A racing quadcopter's floor is a 1.6 mm circuit board, and this part stiffens it from below; 5,000 are needed a year. With x aft and y sideways from the rotors' centre, M2.5 screws pass up into the arms at (±44.2, ±32.4) and (±55.7, ±25.8) and into tail blocks at (89, ±27.9), and M2 screws into the nose at (-81.1, ±10). Landing legs fasten underneath at (-50, ±9) and (48, ±9) with M2.5 screws, each pulling down with up to 52 N; the board has a 6.2 mm hole above each. Under the board, screw heads up to 1.65 mm high need room: 5.7 mm wide at (-40.3, ±15.3) and (-9.8, ±15.3), 4 mm wide at (-18.5, ±25) and (35, ±25). So do a 22 × 18 mm sounder at (-25, 0), header pins at (90, 0), and solder joints at (±52.7, ±33.8) and 3.2 mm either side of there. A 16 mm strap at x = 72 wraps the floor and a 34 mm wide battery.

The plate lies against a live board, so I choose an insulator: phenolic laminate, 1.5 mm thick, routed and drilled. With a thin film above it, that thickness also sinks the 1.65 mm screw heads, in holes of 6.5 and 4.5 mm.

The leg screws need threads that 1.5 mm of laminate can't give. Their 4.2 mm holes take press nuts from above, so the 52 N pull seats each nut's flange on the plate.

- A 24 × 20 mm window leaves 1 mm round the sounder.
- Notches 11.2 mm wide at the four ears let a soldering iron reach the arm leads.
- Another notch clears the header pins.
- At the strap the plate narrows to 34 mm, the battery's width, so the strap runs straight down past its edges. It widens again behind, to reach the tail blocks.
- Two 16 × 22 mm windows save weight where nothing is fastened.

The part in FreeCAD (millimetres):

```python
"""Backing plate. Stiffens the main board and carries nose and skids."""

import math
import FreeCAD as App
import Part
from FreeCAD import Vector

WHEELBASE = 250
MOTOR_Y = 91
MOTOR_X = math.sqrt((WHEELBASE / 2) ** 2 - MOTOR_Y**2)
ARM_ANGLE = 60
CORNERS = [(-1, -1), (-1, 1), (1, 1), (1, -1)]  # front left, front right, rear right, rear left
SIDES = (-1, 1)
PLATE_T = 1.5
M2_CLEAR = 2.2
M25_CLEAR = 2.7
PRESS_NUT_HOLE = 4.2
LOW_SCREW_X = -71.5
SCREW_Y = 6.6
EAR_X = -63.5
EAR_W = 10.5
IRON_X, IRON_W = -68.6, 11.2  # notch in the backing, through which the arm leads are soldered from below
NOSE_X = -79
NOSE_T = 5.5
NOSE_SCREW_X, NOSE_SCREW_Y = -81.1, 10
FLOOR_W = 29
TAIL_X = 92
BATTERY = (87, 34, 20)
STRAP_X = 72
STRAP_W = 16
PILLAR_X = (-18.5, 35)
PILLAR_Y = 25
FC_X = -25
FC_HOLES = 30.5
BLOCK = (6, 10, 6)
BLOCK_Y = 25.5
BLOCK_OFFSET = 2.4
HEADER_X = 90
HEADER_PITCH = 2.54
FINDER_X = -25
FINDER = (22, 18, 4)
LEG_X = (-54.6, 43.4)
LEG_RAKE = 4.6
TAB_SCREW_Y = 9


def polar(r, angle):
    return r * math.cos(math.radians(angle)), r * math.sin(math.radians(angle))


def rounded(corners):
    """A face through corners (x, y) or (x, y, radius)."""
    points, ends, edges = [Vector(*c[:2]) for c in corners], [], []
    for k, (c, p) in enumerate(zip(corners, points)):
        back, on = (points[k - 1] - p).normalize(), (points[(k + 1) % len(points)] - p).normalize()
        r, half = c[2] if len(c) > 2 else 0, math.acos(max(-1, min(1, back.dot(on)))) / 2
        crown = p + (back + on).normalize() * (r / math.sin(half) - r) if r else None
        ends.append((p + back * (r / math.tan(half)), crown, p + on * (r / math.tan(half))))
    for k, (start, crown, end) in enumerate(ends):
        if (start - ends[k - 1][2]).Length > 1e-6:
            edges.append(Part.LineSegment(ends[k - 1][2], start).toShape())
        if crown is not None:
            edges.append(Part.Arc(start, crown, end).toShape())
    return Part.Face(Part.Wire(edges))


def rounded_rectangle(x, length, width, r):
    """A face centred on (x, 0)."""
    return rounded([(x + i * length / 2, j * width / 2, r) for i, j in CORNERS])


def disc(x, y, d):
    return Part.Face(Part.Wire(Part.makeCircle(d / 2, Vector(x, y, 0))))


def about_x(half):
    """The corners on one side of the x axis, and their mirror images."""
    return half + [(c[0], -c[1], *c[2:]) for c in half[::-1] if c[1]]


def arm_place(corner):
    dx, dy = polar(1, ARM_ANGLE)
    angle = math.degrees(math.atan2(corner[1] * dy, corner[0] * dx))
    return App.Placement(Vector(corner[0] * MOTOR_X, corner[1] * MOTOR_Y, 0), App.Rotation(Vector(0, 0, 1), angle))


def on_arm(corner, x, y):
    p = arm_place(corner).multVec(Vector(x, y, 0))
    return p.x, p.y


def ear(end, x, y, r=0):
    """A plate corner under the front (-1) or rear (1) right arm; y > 0 is the side toward x = 0."""
    return (*on_arm((end, 1), x, y * end), r)


LOW_SCREWS = [on_arm(c, LOW_SCREW_X, s * SCREW_Y) for c in CORNERS for s in SIDES]
NOSE_SCREWS = [(NOSE_SCREW_X, s * NOSE_SCREW_Y) for s in SIDES]
SKID_SCREWS = [(x + LEG_RAKE, s * TAB_SCREW_Y) for s in SIDES for x in LEG_X]
PILLARS = [(x, s * PILLAR_Y) for x in PILLAR_X for s in SIDES]
FC_SCREWS = [(FC_X + i * FC_HOLES / 2, j * FC_HOLES / 2) for i, j in CORNERS]
BLOCK_X = TAIL_X - BLOCK[0] / 2
BLOCK_SCREWS = [(BLOCK_X, s * (BLOCK_Y + BLOCK_OFFSET)) for s in SIDES]
FLOOR_EDGE = [(NOSE_X + 0.2, 13.5, 1), (-70, 17.5, 10), ear(-1, -76, -EAR_W, 3), ear(-1, EAR_X, -EAR_W, 3), ear(-1, EAR_X, EAR_W, 3),
              (-38, FLOOR_W, 4), (38, FLOOR_W, 4), ear(1, EAR_X, EAR_W, 3), ear(1, EAR_X, -EAR_W, 3)]
TAIL_W = FLOOR_EDGE[-1][1]


def backing_outline():
    """Notched under the speed controllers' leads and the header, waisted for the strap, and open over the finder."""
    def notch(end):
        corners = [ear(end, x, s * IRON_W / 2, r) for x, s, r in ((EAR_X, -1, 1), (IRON_X, -1, 2), (IRON_X, 1, 2), (EAR_X, 1, 1))]
        return corners[::-end]

    waist, cross_x, header_y = BATTERY[1] / 2, STRAP_X + STRAP_W / 2 + 2.5, 2 * HEADER_PITCH
    nose = [(NOSE_X - NOSE_T, 13.5, 2), (NOSE_X + 1, 13.5, 3)]
    tail = [(61, waist, 3), (cross_x, waist, 2), (cross_x, TAIL_W, 2), (TAIL_X, TAIL_W, 2), (TAIL_X, header_y, 1), (HEADER_X - 2, header_y, 1.5)]
    edge = nose + FLOOR_EDGE[1:4] + notch(-1) + FLOOR_EDGE[4:8] + notch(1) + FLOOR_EDGE[8:] + tail
    openings = [rounded_rectangle(FINDER_X, FINDER[0] + 2, FINDER[1] + 2, 2)]
    for places, d in ((FC_SCREWS, 6.5), (PILLARS, 4.5), (LOW_SCREWS + BLOCK_SCREWS, M25_CLEAR), (NOSE_SCREWS, M2_CLEAR)):
        openings += [disc(x, y, d) for x, y in places]
    return rounded(about_x(edge)).cut(openings)


outline = backing_outline().cut([rounded_rectangle(x, 16, 22, 4) for x in (6, 28)])
plate = outline.extrude(Vector(0, 0, PLATE_T))
plate = plate.cut([Part.makeCylinder(PRESS_NUT_HOLE / 2, PLATE_T + 2, Vector(x, y, -1)) for x, y in SKID_SCREWS])

result = plate
Part.show(result)
```
